At each end of our pump a steel arm moves in and out of an open cast box. Please design the cover that keeps acid fumes and fingers away from it.

The datum is the box's rim, which is 67 mm wide and 242 mm long, with ends of 121 mm radius, 8 mm corners and 5 mm walls. M6 cone point screws come through both long walls 8 mm below the rim, at 73 and 13 mm above the pump's axis and 73 mm below it. A sensor sits in the wall between 24 and 58 mm above the axis.

The arm is 48 mm wide at the middle and 226 mm long, and its outer face rises to 43 mm above the rim. The shaft end in its middle rises to 53 mm. The pump's length limit allows the cover 88 mm.

It comes off for service and carries no load. Production is 1,200 a year.

A deep thin-walled box at 1,200 a year suits injection moulding, and PP stands acid fumes. The wall is 2.5 mm, with 1° of draft.

The outline follows the box's rim. Height comes from the shaft end: it rises to 53 mm, and a 57 mm cover with a 2.5 mm roof leaves 1.5 mm above it. The roof is slightly crowned, its edge is rounded at 6 mm, and a shallow oval is sunk in it for a badge.

Six tabs, 2 mm thick and 12 mm wide, reach 15 mm into the box. The screws' cone points seat in 5.5 mm holes in them, so nothing shows on the cover and it lifts off once they are backed out. The tabs at 13 and 73 mm pass either side of the sensor.

Each tab continues up inside the cover to the roof, and a 1.2 mm rib ties it to the wall. All six stay at least 1 mm outside the arm's 48 mm width. Their holes are drilled in a jig after moulding, which saves side slides in the mould.

The part in build123d (millimetres):

```python
"""End cover."""

from build123d import *

BOX_HALF = 33.5
BOX_CROWN = 121
BOX_R = 8
BOX_H = 42
BOX_WALL = 5
SET_SCREW_UP, SET_SCREW_AT = (73, 13, -73), 34
COVER_L, COVER_CROWN_R, COVER_WALL, COVER_EDGE_R, COVER_DRAFT = 57, 1800, 2.5, 6, 1
BADGE_W, BADGE_L, BADGE_UP = 22, 60, 22
TAB_W, TAB_T, TAB_L, TAB_FACE, TAB_HOLE = 12, 2, 15, BOX_HALF - BOX_WALL - 0.7, 5.5  # the set screws' cone points seat in the holes
DOWN = (Align.CENTER, Align.CENTER, Align.MAX)


def box_outline(inset=0):
    """The rim of the arm box and of its cover: straight sides, crowned ends."""
    with BuildSketch() as outline:
        Circle(BOX_CROWN - inset)
        Rectangle(2 * (BOX_HALF - inset), 3 * BOX_CROWN, mode=Mode.INTERSECT)
        fillet(outline.vertices(), max(BOX_R - inset, 5))
    return outline.sketch


def cover_body(inset):
    with BuildPart() as body:
        extrude(box_outline(inset), COVER_L + 1, taper=COVER_DRAFT)
        with Locations((0, 0, COVER_L - COVER_CROWN_R)):
            Cylinder(COVER_CROWN_R - inset, 3 * BOX_HALF, rotation=(0, 90, 0), mode=Mode.INTERSECT)
        fillet(body.faces().sort_by(lambda f: f.bounding_box().min.Z)[-1].edges(), COVER_EDGE_R - inset)
    return body.part


def cover_moulding():
    with BuildPart() as cover:
        with BuildSketch(Plane.XY.offset(-TAB_L)):  # tabs reach into the arm box and take the set screws
            with Locations(*[(way * (TAB_FACE - TAB_T / 2), up) for way in (1, -1) for up in SET_SCREW_UP]):
                Rectangle(TAB_T, TAB_W)
        extrude(amount=TAB_L + COVER_L, taper=-0.5)
        with BuildSketch():  # a rib ties each tab to the wall
            with Locations(*[(way * (TAB_FACE + 2), up) for way in (1, -1) for up in SET_SCREW_UP]):
                Rectangle(6, 1.2)
        extrude(amount=COVER_L, taper=-0.5)
        add(cover_body(1) + Box(2 * BOX_HALF, 2 * BOX_CROWN, TAB_L, align=DOWN, mode=Mode.PRIVATE), mode=Mode.INTERSECT)
        add(cover_body(0) - cover_body(COVER_WALL))
        with BuildSketch(Plane.XY.offset(COVER_L - 1)):  # the sunk oval of the badge
            with Locations((0, BADGE_UP)):
                Ellipse(BADGE_W / 2, BADGE_L / 2)
        extrude(amount=2, mode=Mode.SUBTRACT)
    return cover.part


with BuildPart() as cover:
    add(cover_moulding())
    with Locations(*[(0, up, SET_SCREW_AT - BOX_H) for up in SET_SCREW_UP]):
        Cylinder(TAB_HOLE / 2, 2 * BOX_HALF, rotation=(0, 90, 0), mode=Mode.SUBTRACT)

result = cover.part
```
